Background: a piezo disc sprays water from a socket in a tank's wall. The disc leans 15 degrees downward and sits in a soft rubber ring. Design the part that holds ring and disc in place and lets the spray out. It must come off for a new disc. Datum: the disc's centre; z points straight out of the wall, y up.

- Socket: round, 18.6 mm across at its mouth at z = 4.9, slightly narrower inside.
- Rubber ring: 18.4 mm across, 12.4 mm bore, 3.2 mm thick, centred on the disc and parallel to it. It seals when squeezed by 0.5 mm, and then pushes back with an estimated 17 N. Its sealing bead has a diameter of 15.6 mm.
- The squeeze must not depend on the fitter's feel.
- Two notches beside the socket, 5.9 mm wide, reach 15.5 mm to each side at y = -1.5. Their floors lie at z = 1.7, with holes for 2.2 mm screws at x = ±12.6.
- The disc's lead leaves at the top, at z = 2.6.
- A trim ring starts at z = 5.5.
- Wet; 300,000 a year.

A short ABS cup, 18.4 mm across, fills the socket. Its inner end is cut at 15 degrees, parallel to the disc and 1.1 mm from its middle. Half the ring's thickness is 1.6 mm, so the ring is squeezed by 0.5 mm once the cup is home.

Two ears, 1.7 mm thick, set that depth: they land on the notches' floors at z = 1.7, however hard the screws are turned. They lie 1.5 mm below the middle, so the cup goes in one way up only and its slant always matches the disc. The screws pass through 2.5 mm holes and come out for a new disc.

The bore widens from 12.3 to 13.5 mm outward, which keeps it clear of the spray and lets the core draw out. At the mouth the spray's axis has sunk by 1.3 mm, and still runs 5.4 mm above the bore's lower wall. The cup ends at z = 4.9, short of the trim ring.

Because of the slant, the cup is only 1.3 mm long at its top edge. That gives the lead its way out, but this thin part yields most, so the seal there has to be tested.

The ring's bead sets how wide the bore's mouth may be. Measured along the slant, the bore's upper edge lies 7.06 mm from the disc's axis and the middle of the bead 7.8 mm, which leaves 0.74 mm of face for the bead's inner half, so the whole bead bears on the cup. A 15 mm mouth would put the edge at 7.64 mm and leave only 0.16 mm.

The model, in CadQuery:

```python
"""Nozzle."""

import math
import cadquery as cq

SMALL_CLEARANCE = 2.5
NOZZLE_HOLE = 18.5
NOZZLE_MOUTH = 16.0
SOCKET_Y, DISC_Y, SPRAY_TILT, NOZZLE_THROAT = 103.2, 98.3, 15.0, 12.0
NOZZLE_SCREWS, NOZZLE_EAR_W, NOZZLE_EAR_Z = [(12.6, -1.5), (-12.6, -1.5)], 5.6, (1.7, 3.4)  # in the nozzle's frame
SEAT_T = 3.2
SEAT_SQUEEZE = 0.5


def slant_cut(body, offset):
    """Cuts parallel to the disc, which leans downward."""
    tilt = math.radians(SPRAY_TILT)
    disc = cq.Plane(origin=(0, 0, 0), xDir=(1, 0, 0), normal=(0, -math.sin(tilt), math.cos(tilt)))
    return body.cut(cq.Workplane(disc).workplane(offset=offset).rect(50, 50).extrude(-20))


def nozzle_ears(z, top):
    """They lie below the nozzle's middle, so that it goes in one way up only."""
    (x, y), _ = NOZZLE_SCREWS
    return (
        cq.Workplane("XY", origin=(0, 0, z))
        .center(0, y)
        .slot2D(2 * x + NOZZLE_EAR_W, NOZZLE_EAR_W)
        .extrude(top - z)
    )


def make_nozzle():
    """Its ears are screwed down in the socket's notches: they clock its slanted end, and set how far that squeezes the disc's seat."""
    mouth, r, start, (ear_z, ear_top) = SOCKET_Y - DISC_Y, NOZZLE_HOLE / 2 - 0.05, -2, NOZZLE_EAR_Z
    nozzle = (
        cq.Workplane("XZ")
        .polyline([(0, start), (r - 0.1, start), (r, ear_top), (r - 0.05, mouth), (0, mouth)])
        .close()
        .revolve(360, (0, 0), (0, 1))
        .union(nozzle_ears(ear_z, ear_top))
    )
    screws = (
        cq.Workplane("XY", origin=(0, 0, ear_z))
        .pushPoints(NOZZLE_SCREWS)
        .circle(SMALL_CLEARANCE / 2)
        .extrude(ear_top - ear_z)
    )
    # the bore stays narrow enough for the slanted end to back the seat's whole bead
    bore = (
        cq.Workplane("XZ")
        .polyline([(0, start), (NOZZLE_THROAT / 2, start), ((NOZZLE_MOUTH - 2.5) / 2, mouth), (0, mouth)])
        .close()
        .revolve(360, (0, 0), (0, 1))
    )
    return slant_cut(nozzle.cut(screws).cut(bore), SEAT_T / 2 - SEAT_SQUEEZE)


result = make_nozzle()
```
